A lever valve for air at 0.5 bar, pressure or suction, needs its seal. The seal sits in a pocket in the lever and slides, greased, on a flat plastic face.

Datum is the lever's pivot. The face has three ports, 1.7 mm in bore, 7 mm from the pivot: one in the middle and one 52° to each side. The lever turns 26° each way from upright.
- At either end the seal must join the middle port to one side port and leave the other open to the air.
- Upright, it must still join the middle port to the first side port and shut the second.

The pocket's floor is 1.2 mm from the face, and the pocket is 1 mm deep. The pivot screw's hole is 3.2 mm. Pupils put the seal in, and it must not go in the wrong way round. We use 9,000 a year.

One curved band does all three jobs. It follows the 7 mm radius for 50° each side of the middle and is 4.5 mm wide. A slot, 1.5 mm wide at the back, connects the ports beneath it. The slot starts at one end of the band and stops 24° past the middle on the other side.

Turned either way, the slot spans the middle port and one side port, while the band's end has left the third. Upright, the slot still reaches the first side port, and the closed end of the band covers the second, with about 1.5 mm of rubber between port and slot.

The seal is 1.5 mm thick in a space of 1.2 mm, so it is squeezed by a fifth. Soft NBR withstands the grease. The sides slope by 10° for demoulding, and the mould parts at the back, so no flash touches the sealing face. A small lug on the inner edge lets the seal into its pocket one way only.

The model, in CadQuery:

```python
"""Valve seal. Its back is z = 0. At either throw its slot joins the middle port to one side port, and the other lies open.
Upright, the slot still joins the first side port, and the band's closed end shuts the second."""

from math import acos, cos, degrees, radians, sin, tan
import cadquery as cq

THROW = 26
PORT_R = 7
SEAL_W, SEAL_T, SEAL_DRAFT, SEAL_KEY_D = 4.5, 1.5, 10, 2  # squeezed by a fifth, with about 25 N
SLOT_W, SLOT_SHORT = 1.5, 2  # the slot ends so many degrees short of the ports, and one shuts before the other opens
SEAL_SPREAD = 2 * THROW - SLOT_SHORT


def polar(r, angle):
    return r * cos(radians(angle)), r * sin(radians(angle))


def arc_slot(radius, start, end, width, z=0):
    """The round ends and outer side of an arc slot, left open along its inner side."""
    def tip(angle, outward):
        x, y = polar(radius, angle)
        dx, dy = polar(width / 2, outward)
        return x + dx, y + dy

    inner, outer = radius - width / 2, radius + width / 2
    return (
        cq.Workplane("XY", origin=(0, 0, z))
        .moveTo(*polar(inner, start))
        .threePointArc(tip(start, start - 90), polar(outer, start))
        .threePointArc(polar(outer, (start + end) / 2), polar(outer, end))
        .threePointArc(tip(end, end + 90), polar(inner, end))
    )


def seal_outline(play=0, z=0):
    """A band over all three ports, with a lug that lets it into its pocket one way up only."""
    start, end, key = -90 - SEAL_SPREAD, -90 + SEAL_SPREAD, THROW - 90
    inner = PORT_R - SEAL_W / 2 - play
    key_at, key_r = PORT_R - SEAL_W / 2, SEAL_KEY_D / 2 + play
    # half the angle that the lug takes up on the band's inner side
    half = degrees(acos((key_at**2 + inner**2 - key_r**2) / (2 * key_at * inner)))
    return (
        arc_slot(PORT_R, start, end, SEAL_W + 2 * play, z)
        .threePointArc(polar(inner, (end + key + half) / 2), polar(inner, key + half))
        .threePointArc(polar(key_at - key_r, key), polar(inner, key - half))
        .threePointArc(polar(inner, (key - half + start) / 2), polar(inner, start))
        .close()
        .val()
    )


def slot_outline(play=0, z=0):
    start, end = -90 - SEAL_SPREAD, -90 + THROW - SLOT_SHORT
    width = SLOT_W + 2 * play
    inner = PORT_R - width / 2
    return (
        arc_slot(PORT_R, start, end, width, z)
        .threePointArc(polar(inner, (start + end) / 2), polar(inner, start))
        .close()
        .val()
    )


draft = SEAL_T * tan(radians(SEAL_DRAFT))
band = cq.Solid.makeLoft([seal_outline(), seal_outline(-draft, -SEAL_T)], True)
slot = cq.Solid.makeLoft([slot_outline(), slot_outline(draft, -SEAL_T)], True)

result = cq.Workplane(obj=band).cut(cq.Workplane(obj=slot))
```
